Between the shoulder and elbow joints of a welding robot, 1,000 of which are built a year, a straight member has to join two coaxial aluminium flanges whose faces stand 281 mm apart. Each flange has a Ø85.9 spigot 30 mm long that points inward along the axis, and a ring of screw heads round it that leaves Ø95 free. Under 120 N m of bending the two ends may tilt by no more than 0.001 rad against each other; a brake can bring 200 N m, and cables run through the inside.

Stiffness decides here, and for a given weight a wide thin tube gives the most. The screw heads allow Ø95, so stock 6061 tube of 92 × 3.5 fits with 1.5 mm to spare all round. Its second moment is 954,000 mm⁴, so 120 N m over 281 mm tilts the ends by 120,000 × 281 / (70,000 × 954,000) = 0.0005 rad, half of what is allowed.

Both ends are faced and bored to Ø86 over the spigots' length, which leaves a 3 mm wall and 0.1 mm of play for epoxy. There 200 N m gives 11 MPa. Lead-in chamfers keep the glue from being scraped off.

Four Ø4 pin holes at each end, 11 mm in, are reamed only once the tube is bonded in its fixture. The pins then secure the bond without disturbing the alignment.

CAD program (build123d, mm):

```python
"""Upper arm tube."""

import math
from types import SimpleNamespace
from build123d import *

UPPER_ARM = 425
LEAD = 0.5
PRESS = 0.02
PITCH = {2: 0.4, 2.5: 0.45, 3: 0.5, 4: 0.7, 5: 0.8, 6: 1, 8: 1.25}
RUN_OUT = 2  # pitches of drilled hole under a blind thread
LARGE = SimpleNamespace(
    name="Large", d=116, rim=136, port_z=73, port_x=65, blend=6,  # housing
    cap_h=5, cap_d=95, cap_circle=104, cap_m=3,  # cap and orange ring
    room=110, port_wall=12, port_hole=36, web=7, boss=8,  # inside of the housing
    m=4, count=12, thread=8, out_circle=77, fix_circle=102, gear_screw=25,  # size 25 gear faces
    link_circle=100, link_screw=12,  # the captive screws that hold the closed drive on its link
    hold_m=3, hold_screw=16, gear_dowel=20,  # what keeps the gear shut and clocked without its housing
    pilot=62, flange_d=107, flange_t=4, hub=26, hub_l=8, seal_w=4, nose_seal=(21, 29, 4),  # output flange
    tube=18, tube_bore=15, tube_bearing=(17, 23, 4), tube_bearing_name="6703",  # cable tube
    size=25, gear_d=110, spline_d=90, spline_top=16, cup=62, rollers=85, race=90, race_top=37, brim_top=40,  # gear
    mount_top=46, barrel=92, barrel_top=80, nose=46, plate_top=87,  # motor housing
    stator=80, rotor=58, stack_z=45.5, stack=32, rotor_hub=20, coil=4, coil_gap=1,  # frameless motor
    bearing=(25, 37, 7), bearing_name="6805", inner_ring=28.8, front_z=30, rear_z=77, shaft_seal=(25, 40, 5),
    shaft_bore=19, shaft_end=24, flats=22, rotor_seat=28, collar=32, puller_circle=31,  # rotor shaft, and the threads that draw its cam off
    brake_d=70, brake_h=14, brake_circle=62, brake_screw=16, brake_seat=2.5, plate_circle=86, plate_screw=12,
    motor_ring=48, out_ring=34, tracks=(22, 15.5), pillar=25, pillar_af=5, board_d=95,
    inlet_place=(37, 11), inlet_poles=2,  # radius and angle of the supply's inlet on the board
    riser=50, plug_r=37, inner_plug_r=(16, 16), wire=2, supply_plug="XT30", supply_poles=2, motor_plug="MR30", pin_hole=1.8)  # harness
UPPER_D = 92
UPPER_BORE = 85
UPPER_FLANGE_T = 7
UPPER_SEAT = 86
UPPER_SPIGOT_L = 30
UPPER_L = UPPER_ARM - 2 * (LARGE.port_x + UPPER_FLANGE_T)
SPIGOT_L = 22
FORE_PIN = 4


def around(r, angle, z=0):
    return (r * math.cos(math.radians(angle)), r * math.sin(math.radians(angle)), z)


def circle_of(diameter, count, start=0, z=0):
    return [around(diameter / 2, start + 360 * k / count, z) for k in range(count)]


def half_section(*corners):
    """Corners (diameter, z) or (diameter, z, chamfer) of a turned shape, as a sketch to revolve about Z."""
    plain, points = [Vector(c[0] / 2, c[1]) for c in corners], []
    for k, (corner, here) in enumerate(zip(corners, plain)):
        beside = (plain[k - 1], plain[(k + 1) % len(plain)])
        points += [here + (p - here).normalized() * corner[2] for p in beside] if len(corner) > 2 else [here]
    with BuildSketch(Plane.XZ) as section:
        with BuildLine():
            Polyline(*points, close=True)
        make_face()
    return section.sketch


def underside(z):
    return Plane((0, 0, z), (1, 0, 0), (0, 0, -1))


def holes(face, points, d, depth, kind="drill"):
    """A set of like holes that start on a face: drilled, reamed, flat-bottomed, tapped blind or tapped through."""
    return SimpleNamespace(at=[face.from_local_coords(p) for p in points], up=face.z_dir, d=d, depth=depth, kind=kind)


def cut_holes(sets):
    steps = [(h, h.d, h.depth) for h in sets] + [(h, h.d - PITCH[h.d], h.depth + RUN_OUT * PITCH[h.d]) for h in sets if h.kind == "tap"]
    add([Solid.make_cylinder(d / 2, depth, Plane(p, z_dir=-h.up)) for h, d, depth in steps for p in h.at], mode=Mode.SUBTRACT)


def cross_pin_holes(face, d, depth, count=2):
    """Reamed through tube and spigot at once, while the bonded link lies in the fixture that keeps its two axes parallel."""
    middle = face.origin + face.z_dir * SPIGOT_L / 2
    ways = [face.x_dir * x + face.y_dir * y for x, y, _ in circle_of(2, count)]
    return [holes(Plane(middle + way * d / 2, z_dir=way), [(0, 0)], FORE_PIN - PRESS, depth, "ream through") for way in ways]


def upper_tube_holes():
    return [h for face in (Plane.XY, underside(UPPER_L)) for h in cross_pin_holes(face, UPPER_D, 4, 4)]


d = UPPER_D
bore = UPPER_BORE
seat = UPPER_SEAT
seat_l = UPPER_SPIGOT_L
length = UPPER_L
pin_holes = upper_tube_holes()

end = [(bore, seat_l + 1), (seat, seat_l + LEAD), (seat, 0, LEAD), (d, 0, LEAD)]
with BuildPart() as tube:
    revolve(Rot(0, 0, 100) * half_section(*end, *[(size, length - z, *rest) for size, z, *rest in reversed(end)]), Axis.Z)
    cut_holes(pin_holes)

result = tube.part
```
